- Back half of a gripping pad on a robot's claw. It holds six sprung steel spines.
- Datum: middle of the pad's back, z toward the rock, x away from the claw's axis.
- A cover, 30 (x) x 40 mm, closes it at z = 9.
- The spines cross that plane at x = ±5.75, y = 0 and ±11.5, leaning 20 degrees toward the claw's axis.
- Each spine has a 1.5 mm shank whose tail slides through the back. Its spring is 3 mm across and needs 8 mm along the spine, ending 7.8 mm behind the z = 9 plane.
- Two 3 mm pins along y carry the pad, at x = -11.5 and 4.5, z = -3.5. The links on them are 14 mm wide and reach up to z = -0.3.
- Load: 13 N along x at the points, z = 17.4.
- 45 a year, in rock dust.

Six slanted chambers would need angled cores in a mould, which 45 pads a year don't pay for. Powder printing in PA12 makes them directly. The holes for spines, pins and screws are drilled to size afterwards.

Each chamber is 3.6 mm across, 0.3 mm clear round the spring. A 1.8 mm hole in its floor guides the spine's tail. The chambers stand in ribs 5.6 mm wide, so 1 mm of wall is left beside each. Between the ribs the block is hollowed down to a 3 mm floor, with a 1.5 mm rim.

Two pairs of ears, 3.7 mm thick, straddle the links with 0.3 mm a side. The pull at the points tips the pad with 13 x 20.9 = 272 N mm, which the pins, 16 mm apart, take as 17 N each. With the pull itself that is about 1 MPa in an ear.

Six 1.7 mm pilot holes take thread-forming screws from the cover.

The model, in CadQuery:

```python
"""Pad base. About the middle of its back; x points away from the claw's axis. Each spine has a chamber for its spring, and a hole for its tail."""

import cadquery as cq

LEAD_IN = 0.3
PIVOT_R = 47
PIVOT_Z = 53
LUG_T = 3.7
LUG_PLAY = 0.3
LEVER_W = 14
NOSE_L = 18.5
GUIDE_R = 31
FORK_W = LEVER_W + 2 * (LUG_PLAY + LUG_T)
PIN_HOLE = 3.1
PAD_R, PAD_Z, PAD_W, PAD_L, PAD_T, PAD_CORNER = 42.5, 75, 30, 40, 12, 2
EAR_R, COVER_T, PAD_RIM, PAD_FLOOR, PAD_RIB = 3.5, 3, 1.5, 3, 5.6
PAD_SCREW_X, PAD_SCREW_PITCH = 11.5, 16
PAD_SCREWS = [(s * PAD_SCREW_X, k * PAD_SCREW_PITCH) for s in (-1, 1) for k in (-1, 0, 1)]
PAD_PILOT = 1.7
PAD_BORE = (4.6, 1.5)
PAD_SCREW_L = 6.5
SPINE_PITCH, SPINE_RAKE = 11.5, 20                                     # the points lean toward the claw's axis
SPINE_GUIDE = 1.8
GUIDE_MOUTH = 2
SPINE_FLOOR = -7.8
CHAMBER_D = 3.6

EAR_HOLES = [(r - PAD_R, PIVOT_Z + NOSE_L - PAD_Z, PIN_HOLE, FORK_W) for r in (GUIDE_R, PIVOT_R)]

BASE_T = PAD_T - COVER_T
SPINE_SPOTS = [(s * SPINE_PITCH / 2, k * SPINE_PITCH) for s in (-1, 1) for k in (-1, 0, 1)]
SPINES = [cq.Location((x, y, 0), (0, -SPINE_RAKE, 0)) for x, y in SPINE_SPOTS]      # from the pad's parting face, z along each spine
PILOT_DEPTH = PAD_SCREW_L - COVER_T + PAD_BORE[1] + 0.8

spines = [cq.Location((0, 0, BASE_T)) * spine for spine in SPINES]
base = (
    cq.Workplane("XY")
    .box(PAD_W, PAD_L, BASE_T, centered=(True, True, False))
    .edges("|Z")
    .fillet(PAD_CORNER)
)

# pockets between the ribs that hold the chambers
near, far = SPINE_PITCH + PAD_RIB / 2, PAD_L / 2 - PAD_RIM
for pitch, width, length in [
    (SPINE_PITCH, PAD_W - 2 * PAD_RIM, SPINE_PITCH - PAD_RIB),
    (near + far, 2 * PAD_SCREW_X - PAD_RIB, far - near),
]:
    pockets = (
        cq.Workplane("XY", origin=(0, 0, PAD_FLOOR))
        .rarray(1, pitch, 1, 2)
        .rect(width, length)
        .extrude(BASE_T - PAD_FLOOR)
        .edges("|Z")
        .fillet(1)
    )
    base = base.cut(pockets)

for spine in spines:
    floor = cq.Workplane(cq.Plane(spine * cq.Location((0, 0, SPINE_FLOOR))))
    base = base.cut(floor.circle(CHAMBER_D / 2).extrude(PAD_T))
    base = (
        base.copyWorkplane(floor)
        .pushPoints([(0, 0)])
        .cskHole(SPINE_GUIDE, GUIDE_MOUTH, 90, depth=PAD_FLOOR)
    )

base = (
    base.copyWorkplane(cq.Workplane("XY", origin=(0, 0, BASE_T)))
    .pushPoints(PAD_SCREWS)
    .cskHole(PAD_PILOT, PAD_PILOT + 2 * LEAD_IN, 90, depth=PILOT_DEPTH)
)

for x, z, d, length in EAR_HOLES:
    for offset in (-FORK_W / 2, FORK_W / 2 - LUG_T):
        ear = (
            cq.Workplane("XZ", origin=(0, -offset, 0))
            .moveTo(x - EAR_R, 0)
            .lineTo(x - EAR_R, z)
            .threePointArc((x, z - EAR_R), (x + EAR_R, z))
            .lineTo(x + EAR_R, 0)
            .close()
            .extrude(LUG_T)
        )
        base = base.union(ear)
    base = (
        base.copyWorkplane(cq.Workplane("XZ", origin=(0, -length / 2, 0)))
        .pushPoints([(x, z)])
        .cskHole(d, d + 2 * LEAD_IN, 90, depth=length)
    )

result = base
```
